A clock's balance turns on pointed ends. We need the adjustable rear bearing, which sets the end play once the plates are closed.

Measure outward from the back plate's inner face. The staff's point is at -0.06 mm. It is a 63° cone with a tip radius of 0.04 mm, hardened and polished. A fixed bush has an M2 thread through it from -0.15 to 2.2 mm, and a 1 mm high M2 lock nut goes on its outer end. The cover's inner face is at 3.5 mm. Inside, the hairspring's collet begins at -1.2 mm.

The balance weighs under 1 g and swings 18,900 times an hour, for years, in every position. Adjustment is with a small screwdriver, and the cover must then fit over everything. We use 20,000 a year.

The bearing surface must be hard and polished, while the thread should stay tough. The screw is turned from case-hardening steel 16MnCr5. Only its cupped end is hardened, to 58 HRC and 0.1 mm deep, and then polished.

The cup is a 90° cone, 0.96 mm wide and about 0.45 mm deep. It is more open than the staff's 63° point, so the flanks stay apart. Its bottom radius is 0.08 mm, twice that of the tip, so the point rests on a small spot near the axis, where friction has little leverage. Just under 0.3 mm of steel remains between the mouth and the thread's root.

The M2 body is 3.7 mm long, from -0.5 to 3.2 mm. It stays 0.7 mm clear of the collet, ends level with the lock nut and leaves 0.3 mm under the cover. A slot 0.4 mm wide and 0.5 mm deep takes the screwdriver.

CAD program (CadQuery, mm):

```python
"""Cup screw. Sets the balance's end play, and is locked by a nut.

z points outward, and the back plate's inner face is at z = 10.
"""

import math

import cadquery as cq

CUP = 0.48
CUP_R = 0.08
CUP_SCREW = (9.5, 13.2)

tip, top = CUP_SCREW

# The cup is a 90 degree cone with a rounded tip
centre = tip + CUP - CUP_R * math.sqrt(2)
mid, end = math.radians(22.5), math.radians(45)

screw = (
    cq.Workplane("XZ")
    .moveTo(0, centre + CUP_R)
    .threePointArc(
        (CUP_R * math.sin(mid), centre + CUP_R * math.cos(mid)),
        (CUP_R * math.sin(end), centre + CUP_R * math.cos(end)),
    )
    .lineTo(CUP, tip)
    .lineTo(1, tip)
    .lineTo(1, top)  # M2
    .lineTo(0, top)
    .close()
    .revolve(360, (0, 0, 0), (0, 1, 0))
)

slot = cq.Workplane("XY", origin=(0, 0, top)).box(3, 0.4, 1)

result = screw.cut(slot)
```
